- Lid of the control box on a wheelchair's tray. It carries every plug and the stop button, and must keep splashes off the circuit board.
- Datum: middle of the screw pattern on the tray; x along the tray, y across.
- Board: 100 x 62 mm, its top 6.6 mm above the tray.
- Foam gasket on the tray: 115 x 77 mm outside, 102 x 64 inside, 3 mm thick, to be squeezed to 2.
- Four M4 screws at x = ±40, y = ±43.
- On top: three M16 sockets at (-34, 12), (-34, -14) and (0, -14); an M16 stop button at (32, -14), 28 mm deep; an M8 charger socket at (34, 12); an M12 sound vent at (0, 14). Each has a sealing washer, up to 20 mm across.
- Room: x within ±60, y within ±52.
- 24 V, 5 A. Plugs are pulled and the button struck by hand.
- Yearly number: 600.

The lid must be stiff enough to seal and safe beside a 24 V supply. It is a moulded ABS V0 box, 112 x 74 x 68 mm, with a 2.5 mm wall.

Its open rim presses on the middle of the gasket's band. Under each screw a foot 2 mm high stands on the tray. The feet stop the screws from crushing the foam and set the squeeze at 1 mm. The screws sit on outside flanges, so none of their holes opens into the sealed room.

All connections are in the flat roof, where each sealing washer has a plane seat. The height leaves about 36 mm between the stop button's lower end and the board, for leads to bend. Holes are 0.3 mm over the 16 and 8 mm threads, and 0.5 over the 12 mm one.

The sides draft 1° for release, and the roof's edge is rounded inside and out so that the wall stays even.

CAD program (FreeCAD, mm):

```python
"""Control hood. Origin: the middle of the screw pattern, in the plane of the rim, 2 above the tray."""

import math
import FreeCAD as App
import Part
from FreeCAD import Vector

Z = Vector(0, 0, 1)
SIDES = {-1: "right", 1: "left"}

HOOD_WALL, HOOD_FLANGE, HOOD_SCREW_Y, HOOD_HOLE, DRAFT = 2.5, 48, 43, 4.8, 1
HOOD_CORNER = 1.3  # inside radius under the roof and on the flanges
CONTROL_HOOD = (112, 74, 68)
PANEL_HOLE = 12.5
SOCKET_D, SOCKET_AT, JACK_AT = 16, {"Battery": (-34, 12), "Pendant": (-34, -14), "Actuator": (0, -14)}, (34, 12)
STOP_AT, SOUND_VENT_AT = (32, -14), (0, 14)  # the stop button, and a membrane that lets the buzzer be heard
GASKET_SQUEEZED = 2
HOOD_FOOT_D = 8


def outline(length, width, radius, z):
    """A rounded rectangle round the origin at height z, anticlockwise."""
    x, y = length / 2, width / 2
    cx, cy = x - radius, y - radius
    return Part.Wire([
        Part.makeLine(Vector(-cx, -y, z), Vector(cx, -y, z)),
        Part.makeCircle(radius, Vector(cx, -cy, z), Z, 270, 360),
        Part.makeLine(Vector(x, -cy, z), Vector(x, cy, z)),
        Part.makeCircle(radius, Vector(cx, cy, z), Z, 0, 90),
        Part.makeLine(Vector(cx, y, z), Vector(-cx, y, z)),
        Part.makeCircle(radius, Vector(-cx, cy, z), Z, 90, 180),
        Part.makeLine(Vector(-x, cy, z), Vector(-x, -cy, z)),
        Part.makeCircle(radius, Vector(-cx, -cy, z), Z, 180, 270),
    ])


def drafted_block(length, width, radius, height, draft):
    """A rounded block on the plane of the rim, its sides leaning in by draft degrees."""
    inset = height * math.tan(math.radians(draft))
    bottom = outline(length, width, radius, 0)
    top = outline(length - 2 * inset, width - 2 * inset, radius - inset, height)
    return Part.makeLoft([bottom, top], True, True)


def round_top(block, height, radius):
    return block.makeFillet(radius, [e for e in block.Edges if math.isclose(e.CenterOfMass.z, height, abs_tol=0.01)])


def drill(part, d, centre, length=60):
    """Takes an upright round hole out of the part, half its length to each side of centre."""
    return part.cut(Part.makeCylinder(d / 2, length, centre - Z * (length / 2)))


HOOD_SCREWS = [(s * (CONTROL_HOOD[0] / 2 - 16), t * HOOD_SCREW_Y) for s in SIDES for t in SIDES]


def hood_room(size):
    length, width, height = size
    room = drafted_block(length - 2 * HOOD_WALL, width - 2 * HOOD_WALL, 8 - HOOD_WALL, height - HOOD_WALL, DRAFT)
    return round_top(room, height - HOOD_WALL, HOOD_CORNER)


def hood(size, holes, feet):
    """A drafted box, open below, with a flange along its front and its back. feet: the height of the bosses under its screws."""
    length, width, height = size
    part = round_top(drafted_block(length, width, 8, height, DRAFT), height, HOOD_CORNER + HOOD_WALL)
    flange = drafted_block(length - 18, 2 * HOOD_FLANGE, 5, HOOD_WALL, 3)
    part = part.fuse(flange).removeSplitter()
    part = part.makeFillet(HOOD_CORNER, [
        e for e in part.Edges
        if math.isclose(e.CenterOfMass.z, HOOD_WALL, abs_tol=0.01) and abs(e.CenterOfMass.y) < width / 2
    ])
    part = part.cut(hood_room(size))
    for x, y in HOOD_SCREWS:
        foot = Part.makeCone(HOOD_FOOT_D / 2 - 0.1, HOOD_FOOT_D / 2, feet, Vector(x, y, -feet))
        part = drill(part.fuse(foot), HOOD_HOLE, Vector(x, y, 0), 4 * HOOD_WALL)
    for (x, y), d in holes:
        part = drill(part, d, Vector(x, y, height), 4 * HOOD_WALL)
    return part.removeSplitter()


result = hood(CONTROL_HOOD, [*((p, SOCKET_D + 0.3) for p in (*SOCKET_AT.values(), STOP_AT)), (JACK_AT, 8.3), (SOUND_VENT_AT, PANEL_HOLE)], GASKET_SQUEEZED)
Part.show(result)
```
